Design the hub shell that carries the tyre of a delivery robot's wheel and houses its motor. Axial positions are from the tyre's middle, outward positive. The rubber tyre is bonded on: its bore is 132 mm up to +20, then a lip of 124 mm bore to +24. A magnet ring, 116 mm outside, is bonded in from 0 to +19. At the outer end a 6002 bearing (15 × 32 × 9) sits from +22 to +31; its outer ring turns, and the axle ends at +31. The inboard end is closed at −21 by a shield with a 7 mm spigot in the same 116 mm bore, an O-ring, and six M4 screws on a 124 mm circle. Its bearing centres on −24.5. A decorative cover with a 60.5 mm opening takes three M4 screws on a 48 mm circle, from a face at +33. Loads are 1,150 N radially in a knock and 15 N m from the motor. Spray and salt reach the outside. 200 a year.

Magnet ring, bearing and shield must run true to one another, because the motor's air gap depends on it. So this is a turned part in 6061-T6, with every inner seat cut in one chucking from the open side. A casting would need the same cuts, and 200 a year don't repay its die.

Between the 132 mm tyre seat and the 116 mm bore stands an 8 mm wall, which takes the six M4 threads, 10 mm deep. The bore narrows to 110 mm at +19, and this step locates the magnet ring. The mouth opens to 117.5 mm over 2 mm to lead in the O-ring.

The outer floor is 4 mm thick. A 60 mm boss rises from it to +33 and holds the bearing seat and the cover's threads. The seat is 0.02 mm under size, since a turning outer ring must be tight. A 0.8 mm relief keeps the end wall off the inner ring, and that wall stays closed, so no seal is needed there.

The part in build123d (millimetres):

```python
"""Rim."""

import math
from build123d import *

def circle(d, count, start=0):
    """The holes of a bolt circle."""
    return [(d / 2 * math.cos(a), d / 2 * math.sin(a)) for a in (math.radians(start + 360 * k / count) for k in range(count))]


PITCH = {3: 0.5, 4: 0.7, 5: 0.8, 6: 1, 8: 1.25, 12: 1.75, 20: 1.5, 22: 1.5}
OUTER_BEARING = (15, 32, 9)
TYRE_W = 48
TYRE_LIP = 4
RIM_D, RING_D, RIM_FACE = 132, 124, 26  # tyre seat, the rim's white ring and its face
COVER_SCREWS = circle(48, 3)
COVER_TAP = 6.5
RIM_BACK, RIM_FLOOR, RIM_BORE, RIM_STEP_D = -21, 22, 116, 110
RELIEF_D = 25
RELIEF = 0.8
BOSS_D, BOSS_TOP = 60, 33
SHIELD_SCREWS, SHIELD_TAP = circle(RING_D, 6, 30), 10
RIM_MOUTH_D, RIM_MOUTH_L = 117.5, 2  # leads the O-ring into the rim's bore at 20 degrees
STATOR_L = 19
LEAD_IN = 0.5
TIGHT = 0.02
UP = (Align.CENTER, Align.CENTER, Align.MIN)


def rod(d, z0, z1, at=((0, 0),), on=Plane.XY, mode=Mode.ADD):
    """Round bars square to a plane, in the part being built."""
    with Locations(*[on.location * Pos(u, v, min(z0, z1)) for u, v in at]):
        Cylinder(d / 2, abs(z1 - z0), align=UP, mode=mode)


def bore(d, z0, z1, at=((0, 0),), on=Plane.XY):
    rod(d, z0, z1, at, on, Mode.SUBTRACT)


def tapped(m, depth, at, on):
    """Blind threads into a face, with the tap drill running on under them."""
    bore(m, -depth, 0, at, on)
    bore(m - PITCH[m], -depth - 3 * PITCH[m], 0, at, on)


def turned(profile, mode=Mode.ADD):
    """A profile of (diameter, z) revolved about z, in the part being built."""
    with BuildSketch(Plane.XZ) as section:
        Polygon(*[(d / 2, z) for d, z in profile], align=None)
    revolve(section.sketch, Axis.Z, mode=mode)


def level(z, way=1):
    """A face square to the wheel's axis that looks outward (1) or inboard (-1); its x is the part's."""
    return Plane((0, 0, z), x_dir=(1, 0, 0), z_dir=(0, 0, way))


def journal(d, start, end):
    """The profile of an outside diameter, with a lead-in at its start."""
    return [(d - 2 * LEAD_IN, start), (d, start + math.copysign(LEAD_IN, end - start)), (d, end)]


def socket(d, start, end):
    """The profile of a bore, with a lead-in at its mouth."""
    return [(d + 2 * LEAD_IN, start), *journal(d, start, end)[1:]]


AXLE_TIP = RIM_FLOOR + OUTER_BEARING[2]
RIM_INSIDE = [(RIM_MOUTH_D, RIM_BACK), (RIM_BORE, RIM_BACK + RIM_MOUTH_L), (RIM_BORE, STATOR_L), (RIM_STEP_D, STATOR_L), (RIM_STEP_D, RIM_FLOOR),
              *socket(OUTER_BEARING[1] - TIGHT, RIM_FLOOR, AXLE_TIP), (RELIEF_D, AXLE_TIP)]
RIM_SEAT = journal(RIM_D, RIM_BACK, TYRE_W / 2 - TYRE_LIP)
RIM_FRONT = journal(BOSS_D, BOSS_TOP, RIM_FACE) + journal(RING_D, RIM_FACE, TYRE_W / 2 - TYRE_LIP)

with BuildPart() as rim:
    turned([*RIM_INSIDE, (RELIEF_D, AXLE_TIP + RELIEF), (0, AXLE_TIP + RELIEF), (0, BOSS_TOP), *RIM_FRONT, *reversed(RIM_SEAT)])
    tapped(4, SHIELD_TAP, SHIELD_SCREWS, level(RIM_BACK, -1))
    tapped(4, COVER_TAP, COVER_SCREWS, level(BOSS_TOP))

result = rim.part
```
